Two parallel arms of a manipulator are tied together by a pair of links, and this part carries the links' pin through one arm. The arm is a steel hollow section 200 mm wide with 5 mm walls. The pin is 29.96 mm across, and the links' inner faces lie 122 mm to each side of the arm's middle. The pin turns in two dry bushes, 34 mm outside and 20 mm long, which need a seat each. When the arm runs onto its end stop, up to 4.2 kN passes through the pin; otherwise it only rocks through about 64 degrees. 300 are wanted each year.

A plain hole in a 5 mm wall would give the bushes no seat, so a tube goes right through the arm and is welded to both walls. I turn it from S355, 45 mm across and 243 mm long. It stands out 21.5 mm on each side and leaves 0.5 mm to each link, which keeps the links from wandering.

Each end is bored to 34 mm for 20 mm, so the bushes sit as far apart as they can. Each then takes 2.1 kN over 30 × 20 mm, or 3.5 MPa. Between them the bore is 31 mm: the pin passes freely, and each bush has a shoulder to stop against.

The seats are fine-bored after welding, as the heat would leave them out of line.

The model, in CadQuery:

```python
"""Link sleeve. Welded through a hollow section, with a bush in each end."""

import cadquery as cq

TIP_GAP = 122
BUSH_D = 34
BUSH_L = 20
SLEEVE_D = 45
LINK_SLEEVE = TIP_GAP - 0.5

half = LINK_SLEEVE

sleeve = (
    cq.Workplane("XY")
    .circle(SLEEVE_D / 2)
    .extrude(half, both=True)
    .edges("%CIRCLE")
    .chamfer(1)
    .faces(">Z")
    .workplane()
    .cboreHole(31, BUSH_D, BUSH_L)
    .faces("<Z")
    .workplane()
    .hole(BUSH_D, BUSH_L)
    .faces("<Z or >Z")
    .edges(cq.selectors.RadiusNthSelector(0))
    .chamfer(0.5)
)

result = sleeve
```
